Inside a robot's wrist, a ring gear must drive a bevel pinion on the same axis. This part joins them and runs in two bearings.

Positions are measured from the pinion end:

- 0 to 12.25 mm: bevel pinion, pressed on. Its bore can be cut to any shape within 15 mm diameter.
- 12.75 to 23.75 mm: inner ring of a taper roller bearing, bore 15 mm.
- 24.25 to 63 mm: hub of the ring gear, bore 15 mm, with a 5 mm keyway.
- 63 to 74 mm: inner ring of the second bearing, bore 15 mm.
- Nothing may stand out past 75 mm.
- Torque: 65 N m peak, reversing.
- The gears run in grease; all four neighbours are pressed on and must not creep.
- 60 a year.

Four pressed neighbours share a 15 mm bore, so the shaft is one plain diameter, ground centreless to about m6, 74.5 mm long. 42CrMo4 has the strength for the small section.

The ring gear gets a 5 × 20 key, let 3 mm into the shaft. At 65 N m it pushes with 8.7 kN on about 2 × 15 mm of hub, or 290 MPa; the press fit has to share that load.

The pinion leaves only a short length. A round-ended key 12 mm long would bear on 2 × 7 mm, at over 600 MPa, so I mill the first 8.5 mm to a square, 12 mm across flats. Its corners keep the shaft's round surface, and the pinion is pressed on them and on the full diameter behind. Taken as a 12 mm round, the square sees at most 192 MPa in torsion. Keyway and square are milled before the grinding.

CAD program (build123d, mm):

```python
"""Cross shaft, along z. Its pinion end, from which the brief measures, lies at z = 24.5."""

from functools import cache
from build123d import *

TAPER_BORE = 15  # bore
M6_OVER = 0.015
LEAD_IN = 0.5
HERE = Location()
CUT = Mode.SUBTRACT


def corners(x, y):
    return [(sx * x, sy * y) for sx, sy in ((1, 1), (-1, 1), (-1, -1), (1, -1))]


CROSS_ENDS = (24.5, 99)
CROSS_SQUARE = 12
CROSS_SQUARE_END = 33
CROSS_SHAFT = TAPER_BORE + M6_OVER
CROSS_KEY, CROSS_KEY_AT = (5, 20), Pos(4.5, 0, 73)


def stepped(start, outside, inside=(), edge=LEAD_IN):
    """Half section (r, z) of a round piece from z = start; outside and inside are (diameter, up to z), and outer corners get a lead-in."""
    def side(steps):
        low, points = start, []
        for d, high in steps:
            points += [(d / 2, low), (d / 2, high)]
            low = high
        return points
    points = side(outside) + side(inside or [(0, outside[-1][1])])[::-1]
    broken = []
    for a, b, c in zip(points[-1:] + points, points, points[1:] + points[:1]):
        u, v = Vector(b) - Vector(a), Vector(c) - Vector(b)
        if b[0] > 0 and u.cross(v).Z > 0 and min(u.length, v.length) > 2.2 * edge > 0:
            broken += [tuple(Vector(b) - u.normalized() * edge)[:2], tuple(Vector(b) + v.normalized() * edge)[:2]]
        else:
            broken.append(b)
    return broken


def outline(points, on=Plane.XY):
    """A face from corners (x, y) or (x, y, radius)."""
    with BuildSketch() as sketch:
        Polygon(*[p[:2] for p in points], align=None)
        for p in points:
            if len(p) > 2 and p[2]:
                fillet(sketch.vertices().sort_by_distance(p[:2])[0], p[2])
    face = sketch.sketch.face()
    return on * (face if face.normal_at().Z > 0 else -face)


def rounded(width, height, radius=0, at=(0, 0)):
    return [(at[0] + x, at[1] + y, radius) for x, y in corners(width / 2, height / 2)]


def turned(points, at=HERE, mode=Mode.ADD):
    add(Solid.revolve(outline(points, Plane.XZ), 360, Axis.Z).moved(at), mode=mode)


@cache
def make_key(width, length):
    """DIN 6885 A, along z, its underside on x = 0."""
    with BuildPart() as key:
        with BuildSketch(Plane.YZ):
            SlotOverall(length, width, rotation=90)
        extrude(amount=width)
    return key.part


@cache
def make_cross_shaft():
    with BuildPart() as shaft:
        turned(stepped(CROSS_ENDS[0], [(CROSS_SHAFT, CROSS_ENDS[1])]))
        extrude(outline(rounded(2 * CROSS_SHAFT, 2 * CROSS_SHAFT)) - outline(rounded(CROSS_SQUARE, CROSS_SQUARE)), CROSS_SQUARE_END, mode=CUT)
        add(CROSS_KEY_AT * make_key(*CROSS_KEY), mode=CUT)
    return shaft.part


result = make_cross_shaft()
```
